Users open and close the plunger jaws of a syringe pump by hand, up to 16 turns between the smallest and largest syringe, with about 60 N mm to start the screw. The knob goes on the screw's 6 mm stub, which ends 60 mm from the pusher's middle and has a flat 0.5 mm deep and 6 mm long, centred at 55 mm; the pusher's side lies at 45 mm, and a jaw with an 8 mm threaded hole travels out along the screw and has to stop against the knob at 46 mm. Wet gloves and 70% ethanol are normal, and the yearly need is 400.

At 19 mm across, the knob needs 60 / 9.5 = 6 N at its rim to start the screw, and it is still small enough to spin between two fingers for 16 turns. It is turned from 6061 bar and anodised against ethanol.

The inner end is a neck 11 mm across and 4 mm long. It is wider than the jaw's 8 mm hole, so the opening jaw lands on its face and stops. It also holds the wide part 5 mm off the pusher, which leaves room for fingertips.

The 6 mm bore is blind and 15 mm deep, 1 mm more than the stub needs, so the knob can be set to its place at 46 mm and the outer end stays closed. An M3 set screw, 9 mm from the inner end, meets the middle of the stub's flat. With 6.5 mm of metal round the bore, a 5 mm screw sits below the surface. The rims have 0.8 mm chamfers.

The model, in CadQuery:

```python
"""Jaw knob. z = 0 is its inner end, 46 mm from the pusher's middle, and z points outward."""

import cadquery as cq

JAW_STUB_D = 6
JAW_STUB_END = 60
JAW_KNOB_LOCK = 55
JAW_KNOB_Y, JAW_KNOB_D, JAW_KNOB_L, JAW_KNOB_NECK = 46, 19, 22, 4

knob = (
    cq.Workplane("XY", origin=(0, 0, JAW_KNOB_NECK))
    .circle(JAW_KNOB_D / 2)
    .extrude(JAW_KNOB_L - JAW_KNOB_NECK)
    .edges("%CIRCLE")
    .chamfer(0.8)
    .faces("<Z")
    .workplane()
    .circle(11 / 2)
    .extrude(JAW_KNOB_NECK)
    .faces("<Z")
    .workplane()
    .hole(JAW_STUB_D, JAW_STUB_END - JAW_KNOB_Y + 1)
)

lock = (
    cq.Workplane("YZ", origin=(0, 0, JAW_KNOB_LOCK - JAW_KNOB_Y))
    .circle(3 / 2)
    .extrude(-JAW_KNOB_D)
)

result = knob.cut(lock)
```
